Body of a hand pipe wrench: grip, guide for a sliding hook jaw, and seat for a fixed jaw. Origin on the shank's axis; x toward the grip, y away from the mouth; mm.

- Shank: 13 thick, 23 over its thread; slides along x, rocks 3° inward and 2.5° outward about (9.8, 0).
- Nut: 31 diameter, 17 long, centred at x = 9.8, thumb-turned; pushes toward −x with about 45 kN.
- Fixed jaw: 24 thick, 32.5 long. Back corner at (−44.8, −15.5), back tilted 5°, mouth end nearer the grip. Tongue 7.8 thick, 12.7 deep, rim radius 19.2. A 4 mm rivet sits 6.5 behind the back, 23.5 along.
- Two springs: hooks 7 wide, tips at (−39.1, 18.4), (−2.9, 18.4), (−39.7, −22.8).
- Pull: 4.9 kN at x = 191, 51 from the end.
- Limits: 35 thick, 0.65 kg.
- Outdoor use; 50,000 a year.

The mass limit points to aluminium, and 50,000 a year pays for forging dies. I use 6061-T6, drop forged with 3° draft from the middle plane, then milled, broached, drilled and powder coated.

The pull bends the grip most just behind the lugs: 4.9 kN × 137 mm / 2,900 mm³ = 230 MPa, against a yield of 275 MPa. An I-beam about 27 mm deep with a 13 mm web gives that section.

The channel is 13.4 mm wide, so the shank cannot turn, and 30 mm high, so it can rock. The nut's window leaves 0.4 mm of play. Its faces are crowned to 150 mm so the nut can roll, at the price of some denting under 45 kN. Its corners have a 4 mm radius.

The fixed jaw gets a square seat with two lips at its inner end. One 40 mm cutter, 8 mm wide, makes the tongue's slot and the three spring recesses. The rivet hole is 4.1 mm.

CAD program (CadQuery, mm):

```python
"""Handle."""

from math import cos, radians, sin, sqrt, tan
import cadquery as cq

HEAD_T, BEAM_T, COLLAR_T, EYE_T, WEB_T = 26, 28, 31, 17, 13  # thicknesses
SWELL_FROM, SWELL_TO, TAPER_X = -22, 4, 72  # the beam is thickest from the nut's window to behind the lugs
HANDLE_DRAFT, HOLE_DRAFT, FLANGE_ROUND, HEAD_ROUND = 3, 6, 3.5, 2
BEAM_Y, WAIST_X, WAIST_HALF, WAIST_R, EYE_X, EYE_R = -34.5, 192, 11.5, 150, 228, 14
CROWN_Y, CROWN_R = 16, 45  # the housing thins toward its top
COLLAR = [(-19, 2, 0), (90, 2, 0), (90, 13, 0), (-6, COLLAR_T / 2, 8), (-19, 12.5, 0)]  # its profile along the shank (x, z, radius)
COLLAR_Y, COLLAR_R, COLLAR_ARC = -4, 100, 38  # across the shank it is an arc
HOUSING = [(-45.5, -48.5, 0), (-48.7, -14, 80), (-46.8, 3, 60), (-41, 21.3, 15), (-21, 30.5, 30), (-1.2, 24.8, 13)]
FORGED_WINDOW = [(2.5, 8, 40), (2.5, -15, 4), (17, -15, 4), (17, -1, 0)]  # with stock for the mill
LUG = [(26.5, -2.3, 16), (40, -12.5, 50), (53.5, -20.3, 30)]
HOLE_X = 231.5
HANG_HOLE = [(207, 3.6), (HOLE_X, 4.9)]  # x and half width
RECESS = [(-9.5, 4.3), (WAIST_X, 3.5), (HOLE_X, 4.3)]  # x and half width of its floor
RECESS_SLOPE, RECESS_ROUND = 25, 2
SHANK_T = 13
NUT_D = 31
NUT_L = 17
NUT_X = 1.3
NUT_MIDDLE = NUT_X + NUT_L / 2
NUT_PLAY, FLOOR_PLAY, SIDE_PLAY = 0.4, 0.4, 0.4
WINDOW_HALF, WINDOW_R = (NUT_L + NUT_PLAY) / 2, 4
WINDOW_CROWN, WINDOW_TOP = 150, 24  # both faces are crowned, so that the nut rolls on the cheeks beside the channel
FLOOR_Y, ROOF_Y, CHANNEL_W, CHANNEL_ROUND = -NUT_D / 2 - FLOOR_PLAY, 14.1, SHANK_T + SIDE_PLAY, 2
CHANNEL_FROM, CHANNEL_TO = -52, 50
SEAT_ANGLE = 5
SEAT_R = 1
SEAT = cq.Plane(
    origin=(-44.8, -15.5, 0),
    xDir=(cos(radians(SEAT_ANGLE)), sin(radians(SEAT_ANGLE)), 0),
    normal=(0, 0, 1),
)
HEEL_L = 32.5
HEEL_H = 11.5
RIVET_HOLE = 4.1
RIVET_AT = (6.5, -23.5)
SLOT_D, SLOT_W, SLOT_DEPTH = 40, 8, 13.5
SLOT_AT = (SLOT_DEPTH - SLOT_D / 2, RIVET_AT[1])
CLIP_RECESSES, HEEL_RECESS = [(-58.7, 21), (16.7, 21)], (3 - SLOT_D / 2, -2.5)  # centres of the slot cutter's cuts for the hooks


def path(sketch, corners):
    """Draws on from the first corner (x, y, radius) to the last, rounding those between."""
    points = [cq.Vector(x, y) for x, y, _ in corners]
    for before, corner, after, (_, _, radius) in zip(points, points[1:], points[2:], corners[1:]):
        if radius == 0:
            sketch = sketch.lineTo(corner.x, corner.y)
            continue
        back, on = (before - corner).normalized(), (after - corner).normalized()
        half = back.getAngle(on) / 2
        start = corner + back * (radius / tan(half))
        middle = corner + (back + on).normalized() * (radius / sin(half) - radius)
        end = corner + on * (radius / tan(half))
        sketch = sketch.lineTo(start.x, start.y).threePointArc((middle.x, middle.y), (end.x, end.y))
    return sketch.lineTo(points[-1].x, points[-1].y)


def outline(sketch, corners):
    """A closed outline from corners (x, y, radius), the first and last of them sharp."""
    return path(sketch.moveTo(*corners[0][:2]), corners).close()


def strip(stations, y):
    """The two sides, clockwise, of a round-ended strip along x, through stations (x, half width)."""
    upper = [(x, y + half, WAIST_R) for x, half in stations]
    lower = [(x, y - half, WAIST_R) for x, half in reversed(stations)]
    return [upper, lower]


def inset(corners, distance):
    """The corners of a clockwise path moved inward, its arcs staying concentric."""
    points = [cq.Vector(x, y) for x, y, _ in corners]
    steps = [(b - a).normalized() for a, b in zip(points, points[1:])]
    normals = [cq.Vector(s.y, -s.x) for s in steps]
    moved = []
    for (x, y, radius), n1, n2 in zip(corners, normals[:1] + normals, normals + normals[-1:]):
        move = (n1 + n2) * (distance / (1 + n1.dot(n2)))
        if radius:
            radius += distance if n1.cross(n2).z > 0 else -distance
        moved.append((x + move.x, y + move.y, radius))
    return moved


def drafted(sides, height, angle):
    """A prism on clockwise sides joined by tangent arcs, its walls leaning in by angle."""
    wires = []
    for z in (0, height):
        paths = [inset(side, z * tan(radians(angle))) for side in sides]
        sketch = cq.Workplane(origin=(0, 0, z)).moveTo(*paths[0][0][:2])
        for side, other in zip(paths, paths[1:] + paths[:1]):
            sketch = path(sketch, side).tangentArcPoint(other[0][:2], relative=False)
        wires.append(sketch.close().val())
    return cq.Workplane(obj=cq.Solid.makeLoft(wires, True))


def rim(part, angle):
    """The edges, above the middle plane, of the walls that have this draft."""
    edges = [e for f in part.faces().vals() if abs(f.normalAt().z - sin(radians(angle))) < 1e-4 for e in f.Edges()]
    return [e for e in edges if sum(e.isSame(other) for other in edges) == 1 and e.positionAt(0.5).z > 0.01]


def round_rim(half):
    """Rounds the outer edges of this half of the handle: the flanges more than the head."""
    for in_head, radius in ((False, FLANGE_ROUND), (True, HEAD_ROUND)):
        edges = []
        for e in rim(half, HANDLE_DRAFT):
            middle = e.positionAt(0.5)
            at_head = middle.x < FORGED_WINDOW[-1][0] + 1 and middle.y > BEAM_Y - WAIST_HALF
            if min(v.Z for v in e.Vertices()) > EYE_T / 2 and at_head == in_head:
                edges.append(e)
        half = half.newObject(edges).fillet(radius)
    return half


def handle_forging():
    """The handle as forged and trimmed."""
    corners = [(EYE_X, BEAM_Y - EYE_R, 0), (WAIST_X, BEAM_Y - WAIST_HALF, WAIST_R), *HOUSING,
               *FORGED_WINDOW, *LUG,
               (WAIST_X, BEAM_Y + WAIST_HALF, WAIST_R), (EYE_X, BEAM_Y + EYE_R, 0)]
    front, end = 1.5 * HOUSING[0][0], EYE_X + 1.5 * EYE_R
    walls = drafted([corners], COLLAR_T / 2 + 1, HANDLE_DRAFT)

    # the collar rises from the head to the nut's seat and runs out along the lugs
    axis_z = COLLAR_T / 2 - COLLAR_R
    collar = (
        outline(cq.Workplane("XZ", origin=(0, COLLAR_Y, 0)), COLLAR)
        .revolve(COLLAR_ARC, (0, axis_z), (1, axis_z))
        .rotate((0, COLLAR_Y, axis_z), (1, COLLAR_Y, axis_z), -COLLAR_ARC / 2)
        .intersect(walls)
    )
    collar = round_rim(collar)

    # head and tapering beam
    body = outline(
        cq.Workplane("XZ", origin=(0, -front, 0)),
        [(front, 0, 0), (end, 0, 0), (end, EYE_T / 2, 0), (TAPER_X, BEAM_T / 2, WAIST_R),
         (SWELL_TO, BEAM_T / 2, WAIST_R), (SWELL_FROM, HEAD_T / 2, WAIST_R), (front, HEAD_T / 2, 0)],
    ).extrude(-2 * front)

    # crown of the housing
    crown_at = (front, CROWN_Y, HEAD_T / 2 - CROWN_R)
    crown = (
        cq.Workplane("YZ", origin=crown_at)
        .rect(2 * CROWN_R, 2 * CROWN_R, centered=False)
        .extrude(-2 * front)
        .cut(cq.Workplane("YZ", origin=crown_at).circle(CROWN_R).extrude(-2 * front))
    )
    body = round_rim(body.cut(crown).intersect(walls))

    # the beam's swell runs out toward the crown
    swell = (
        cq.Workplane("YZ", origin=(front, 0, 0))
        .polyline([(CROWN_Y, HEAD_T / 2), (CROWN_Y, COLLAR_T / 2), (BEAM_Y, COLLAR_T / 2)])
        .close()
        .extrude(-2 * front)
    )
    body = body.cut(swell).union(collar)

    # the recess that makes the beam an I
    body = body.cut(drafted(strip(RECESS, BEAM_Y), HEAD_T / 2, -RECESS_SLOPE).translate((0, 0, WEB_T / 2)))
    body = body.newObject(rim(body, RECESS_SLOPE)).fillet(RECESS_ROUND)
    body = body.cut(drafted(strip(HANG_HOLE, BEAM_Y), HEAD_T / 2, -HOLE_DRAFT))
    return body.union(body.mirror("XY"))


def window():
    """The nut's window as milled: its crowned faces are the nut's seat and the lugs' backing."""
    floor_half, top_half = [WINDOW_HALF + WINDOW_CROWN - sqrt(WINDOW_CROWN**2 - y**2) for y in (FLOOR_Y, WINDOW_TOP)]
    return (
        cq.Workplane(origin=(NUT_MIDDLE, 0, -COLLAR_T))
        .moveTo(-floor_half, FLOOR_Y)
        .lineTo(floor_half, FLOOR_Y)
        .threePointArc((WINDOW_HALF, 0), (top_half, WINDOW_TOP))
        .lineTo(-top_half, WINDOW_TOP)
        .threePointArc((-WINDOW_HALF, 0), (-floor_half, FLOOR_Y))
        .close()
        .extrude(2 * COLLAR_T)
        .edges("|Z")
        .edges("<Y")
        .fillet(WINDOW_R)
    )


# the channel runs through the housing and on between the lugs
channel = (
    cq.Workplane("YZ", origin=(CHANNEL_FROM, (FLOOR_Y + ROOF_Y) / 2, 0))
    .rect(ROOF_Y - FLOOR_Y, CHANNEL_W)
    .extrude(CHANNEL_TO - CHANNEL_FROM)
    .edges("|X")
    .fillet(CHANNEL_ROUND)
)

# seat for the heel jaw, and the lips that locate it
seat = (
    cq.Workplane(SEAT)
    .center(-HEEL_H / 2, -HEEL_L)
    .box(HEEL_H, 2 * HEEL_L, 2 * HEAD_T)
    .edges("|Z")
    .fillet(SEAT_R)
)

handle = (
    handle_forging()
    .cut(window())
    .cut(channel)
    .cut(seat)
    .cut(cq.Workplane(SEAT).pushPoints([SLOT_AT, HEEL_RECESS]).cylinder(SLOT_W, SLOT_D / 2))
    .cut(cq.Workplane().pushPoints(CLIP_RECESSES).cylinder(SLOT_W, SLOT_D / 2))
    .cut(cq.Workplane(SEAT).pushPoints([RIVET_AT]).cylinder(2 * HEAD_T, RIVET_HOLE / 2))
)

result = handle
```
